Two muscle sensors on the skin side of an arm device send their leads up a duct into the electronics box. This piece shuts the duct against sweat once the leads are in.
- Duct: rectangular, 8 × 5 mm, straight, in a printed plastic wall.
- Leads: two, round, 1.2 mm, side by side across the 8 mm width, 1.7 mm either side of the duct's middle.
- Both leads have plugs on, and are plugged in before this piece is fitted.
- It goes in by hand from the skin side, stays put without adhesive and comes out for service.
- Number: 100 a year.

Leads with plugs on cannot be threaded through a hole, so each 1.2 mm hole has a 0.4 mm slit to the edge and the lead is laid in sideways.

Silicone sheet, 3 mm thick, stands sweat and is soft enough to seal on a rough printed wall. The outline is flat, so a laser cuts it without a die.

The block is 9.4 × 5.6 mm. In the half with the slits, 2 × 0.4 of the extra width closes them as it is pushed home; the other 0.6 mm squeezes it against the duct, as does 0.6 mm in height. The half beyond the holes has no slits, so there all 1.4 mm of the extra width is squeeze: 15%, which soft silicone takes. That squeeze both seals and holds it, so it needs no glue and pulls out again.

CAD program (CadQuery, mm):

```python
"""Sensor bung."""

import cadquery as cq

SENSOR_LEAD = 1.2
SENSOR_LANES = (-1.7, 1.7)
SENSOR_WAY = (8, 5)
SENSOR_BUNG = 3
BUNG_SQUEEZE = 0.6
BUNG_SLIT = 0.4


def bung(opening, lead, places, thick):
    """Each lead goes in through a slit, which closes as the bung is pushed home."""
    length = opening[0] + BUNG_SQUEEZE + BUNG_SLIT * len(places)
    width = opening[1] + BUNG_SQUEEZE
    leads = (
        cq.Workplane("XY")
        .pushPoints([(x, 0) for x in places])
        .circle(lead / 2)
        .extrude(thick)
    )
    slits = (
        cq.Workplane("XY")
        .pushPoints([(x, -opening[1] / 2) for x in places])
        .rect(BUNG_SLIT, opening[1])
        .extrude(thick)
    )
    return cq.Workplane("XY").rect(length, width).extrude(thick).cut(leads).cut(slits)


result = bung(SENSOR_WAY, SENSOR_LEAD, SENSOR_LANES, SENSOR_BUNG)
```
